A spraying drone has a square frame of box rails. At each front corner a hollow mast holds a positioning antenna above the frame. This part ties the two rails together on top and carries the mast.

- Datum: the frame's outer corner on its flat top face, x outward along the diagonal.
- Two M6 bolts, at (-63.6, ±38.2), come through the 80 mm high rails.
- The mast's foot is a flange 40 × 62 and 3 mm thick, centred on (21, 0), with M4 screws at (21, ±24) put in from above.
- The antenna's 2.5 mm lead drops at (15, 0) through a grommet for a 7 mm hole.
- Mast and antenna weigh under 0.1 kg; landings reach 3 g.
- Outdoors, in pesticide and fertiliser.
- 3,000 a year.

The load is small: 0.1 kg at 3 g is 3 N. What matters is holding two rails and a mast in place with one flat piece, so I cut it by laser from 4 mm 6061-T6 and anodise it against the spray.

The rear of the plate spreads to both M6 bolts, 76 mm apart, one in each rail, so it works as a gusset and as a washer for both heads. The front runs on past the corner as a tongue 64 mm wide, just wider than the mast's 62 mm flange.

The mast's screws go into M4 threads in the plate itself. Four millimetres give more than five turns, enough for this load, and no loose nuts have to be held underneath. The threads are masked when the plate is anodised. A 7 mm hole at (15, 0) takes the grommet. Corners are rounded to 6 mm.

CAD program (OpenSCAD, mm):

```openscad
// Mast plate.

$fn = 96;

eps = 0.5;
BOTH = [1, -1];
M6_CLEAR = 6.6;
FRAME = 222;
RAIL_W = 36;
RAIL_AT = FRAME - RAIL_W / 2;
CORNER_X = FRAME * sqrt(2);
CORNER_BOLT = 150;
GROMMET_D = 7;
CORNER_T = 4;
MAST_X = 21;
MAST_LEAD = 15;
MAST_SCREW = 24;
MAST_SCREW_D = 4;
CORNER_R = 6;
CORNER_HOLE = [(RAIL_AT + CORNER_BOLT) / sqrt(2) - CORNER_X, (RAIL_AT - CORNER_BOLT) / sqrt(2)];

// A polygon from its half at positive y, given with x rising.
function mirrored(half) = concat(
    [for (p = half) [p[0], -p[1]]],
    [for (i = [len(half) - 1 : -1 : 0]) half[i]]
);

// The polygon with its outer and inner corners rounded to r.
module outline(points, r) {
    offset(r = -r) offset(r = 2 * r) offset(delta = -r)
        polygon(points);
}

// A round hole of diameter d through the plate.
module hole(d, at) {
    translate([at[0], at[1], -eps])
        cylinder(d = d, h = CORNER_T + 2 * eps);
}

module gusset(nose) {
    difference() {
        linear_extrude(CORNER_T)
            outline(mirrored(concat([[-77, 42], [-61, 60]], nose)), CORNER_R);
        for (s = BOTH)
            hole(M6_CLEAR, [CORNER_HOLE[0], s * CORNER_HOLE[1]]);
    }
}

module mast_plate_blank() {
    difference() {
        gusset([[-26, 32], [32, 32], [44, 14]]);
        hole(GROMMET_D, [MAST_LEAD, 0]);
    }
}

difference() {
    mast_plate_blank();
    // a thread stands at its major diameter
    for (s = BOTH)
        hole(MAST_SCREW_D, [MAST_X, s * MAST_SCREW]);
}
```
